Under each 20 mm wide arm of an outdoor quadcopter, three 1.6 mm motor wires and two 1 mm lamp wires need covering from sun, dust and knocks; we need 2,000 covers a year. Measured from the motor's axis along the arm's flat underside, the motor wires come down through a slot that ends at x = 18.2, the lamp wires come from the lamp, close under the arm, and all five leave toward the body past x = 111, and the arm has M2 threads 2.8 mm deep at x = 36 and 92 on its centre line. A round lamp reaches x = 13.8 from 3 mm below the arm, and at x = 108 the hull's wall crosses the centre line, with a notch 21.8 mm wide and 6.9 mm deep; the cover carries only itself and the wires.

At 2,000 a year a simple open-and-shut mould suits this trough, and ASA stands up to the sun. Floor and side walls are 1.2 mm thick, and the walls taper by 1 degree for release.

It runs from x = 15, clear of the lamp, to x = 111, just inside the hull's notch, so the wires stay covered up to the hull. It is 6 mm deep, which leaves 0.9 mm in the notch. Both ends are open for the wires, and the side walls start 4 mm behind the floor's edge, beyond the slot.

The screws sit in wells. Their seats lie 1.8 mm below the arm, so a 4 mm screw enters it by 2.2 mm and doesn't bottom in the 2.8 mm thread. Each well is about 6.5 mm across and leaves a lane of 5.5 mm beside it, enough for three 1.6 mm wires abreast. The floor stands 0.4 mm past the arm on each side.

The model, in build123d:

```python
"""Wire cover."""

from build123d import *

ARM_W = 20
COVER_FROM, COVER_TO, COVER_H, COVER_WALL, COVER_OPEN, COVER_BEAD = 15, 111, 6, 1.2, 4, 0.4
COVER_SCREWS = [(36, 0), (92, 0)]
COVER_WELL = 4.4
COVER_SEAT = 1.8
M2_CLEAR = 2.4


def posts(places, diameter, start, end, taper=0):
    """Round posts along z, of that diameter at start; a taper narrows them toward end."""
    with BuildPart() as part:
        with BuildSketch(Plane.XY.offset(start)):
            with Locations(*places):
                Circle(diameter / 2)
        extrude(amount=end - start, taper=taper)
    return part.part


def cover_wells(wall):
    """The two wells that sink the cover's screws, from outside (0) or with their wall."""
    top = -COVER_SEAT if wall == 0 else 0
    return posts(COVER_SCREWS, COVER_WELL + 0.15 + 2 * wall, -COVER_H, top, 1)


floor = COVER_WALL - COVER_H
with BuildPart() as part:
    with BuildSketch(Plane.XY.offset(-COVER_H)):
        with Locations((COVER_FROM, 0)):
            RectangleRounded(COVER_TO - COVER_FROM, ARM_W + 2 * COVER_BEAD, 0.8, align=(Align.MIN, Align.CENTER))
    extrude(amount=COVER_WALL)
    fillet(part.faces().sort_by(Axis.Z)[0].edges(), 0.6)
    with BuildSketch(Plane.XY.offset(floor)):
        with Locations(*[(COVER_FROM + COVER_OPEN, s * (ARM_W - COVER_WALL) / 2) for s in (-1, 1)]):
            Rectangle(COVER_TO - COVER_FROM - COVER_OPEN - 0.5, COVER_WALL, align=(Align.MIN, Align.CENTER))
    extrude(amount=-floor, taper=1)
    add(cover_wells(1))
    add([cover_wells(0), posts(COVER_SCREWS, M2_CLEAR, -COVER_H, 0)], mode=Mode.SUBTRACT)

result = part.part
```
